- Upright that carries the inlet end of a furnace tube, and an arm with valves, so that the quartz bears neither.
- Datum: the upper face of a 3 mm base plate, 200 mm wide across the tube, on which the post stands. The tube's axis is 344 mm above it.
- A cradle plate 150 mm wide lies against the post's outward face. Three M5 screws go in from outside, at 52 mm either side of the middle and 166 mm high, and in the middle at 219 mm.
- Two gussets, 62 mm high and 150 mm apart inside, brace it on the base.
- The tube's flange, 124 mm in diameter, hangs above and must stay clear.
- Valves and a resting hand: 50 N, 210 mm outward from the post's face. They should sink by less than 0.5 mm.
- Indoor air; 40 a year.

Stiffness governs here: if the post leans, the valves' weight ends up on the glass.

- **Section:** a channel of 3 mm S235, 150 mm wide to fit between the gussets, with 18 mm flanges. The load's moment is 50 N x 210 mm = 10.5 N m. Over the 104 mm between gussets and lower screws the channel (I = 8100 mm⁴) turns by 10,500 x 104 / (210,000 x 8100) = 0.0006 rad, and the valves sink by 0.13 mm. A flat 3 mm plate has I = 338 mm⁴, and they would sink by 3.2 mm.
- **Stress:** 10,500 / 540 mm³ = 19 MPa.
- **Height:** 244 mm, 25 mm above the top screw and 38 mm below the flange.
- **Screws:** 6.4 mm holes for pressed-in M5 nuts, so the cradle goes on from outside with one tool.
- **Process:** laser and two folds, then welded to base and gussets and powder coated.

The model, in build123d:

```python
"""Post."""

from build123d import *

ADD, CUT = Mode.ADD, Mode.SUBTRACT


def pm(size, middle=0):
    return middle - size, middle + size


def grid(xs, ys):
    return [(x, y) for x in xs for y in ys]


def about(middles, spots):
    return [(u + x, v + y) for u, v in middles for x, y in spots]


PLATE = 3
CLINCH_HOLE = {3: 4.2, 4: 5.4, 5: 6.4, 6: 8.75}
AXIS_Z = 1195
ROD_Z = 817
SUPPORT_H = 31
SUPPORT_TOP = ROD_Z + SUPPORT_H
POST_W = 150
POST_D = 18
POST_H = 244
POST_FOOT = SUPPORT_TOP + PLATE - AXIS_Z
POST_SCREWS = [*grid(pm(52), [-178]), (0, -125)]
PLANES = {"X": Plane.YZ, "Y": Plane.XZ, "Z": Plane.XY}
MIDDLE = [(0, 0)]


def plane_of(axis):
    return PLANES[axis] if isinstance(axis, str) else Plane(axis)


def outline(corners):
    """A polygon; a third number rounds that corner, or chamfers it if negative."""
    with BuildSketch() as sketch:
        Polygon(*[corner[:2] for corner in corners], align=None)
        for x, y, size in (corner for corner in corners if len(corner) == 3):
            (fillet if size > 0 else chamfer)(sketch.vertices().sort_by_distance((x, y, 0))[0], abs(size))
    return sketch.sketch


def pad(sketch, start, end, axis="Z", mode=ADD):
    plane = plane_of(axis)
    low = -max(start, end) if plane is PLANES["Y"] else min(start, end)
    extrude(plane.offset(low) * sketch, abs(end - start), dir=plane.z_dir, mode=mode)


def prism(corners, start, end, axis="Z", mode=ADD):
    pad(outline(corners), start, end, axis, mode)


def disc(d, start, end, spots=MIDDLE, axis="Z", mode=ADD):
    with BuildSketch() as sketch:
        with Locations(*spots):
            Circle(d / 2)
    pad(sketch.sketch, start, end, axis, mode)


def holes(d, start, end, spots=MIDDLE, axis="Z"):
    disc(d, start, end, spots, axis, CUT)


def folded(line, t, start, end, axis="Z"):
    """Sheet folded along a line, with the metal on its left and an inside radius of one thickness."""
    points = [Vector(*point) for point in line]
    ways = [(b - a).normalized() for a, b in zip(points, points[1:])]
    lefts = [Vector(-way.Y, way.X) for way in ways]
    near, far = [], []
    for point, before, after in zip(points, lefts[:1] + lefts, lefts + lefts[-1:]):
        across, turn = point + (before + after) * (t / (1 + before.dot(after))), before.cross(after).Z
        radii = ((), ()) if abs(turn) < 1e-9 else ((2 * t,), (t,)) if turn > 0 else ((t,), (2 * t,))
        near.append((point.X, point.Y, *radii[0]))
        far.append((across.X, across.Y, *radii[1]))
    prism(near + far[::-1], start, end, axis)


half = POST_W / 2
with BuildPart() as post:
    folded([(-POST_D, -half), (0, -half), (0, half), (-POST_D, half)], PLATE, 0, POST_H)
    holes(CLINCH_HOLE[5], -PLATE, 0, about([(0, -POST_FOOT)], POST_SCREWS), "X")

result = post.part
```
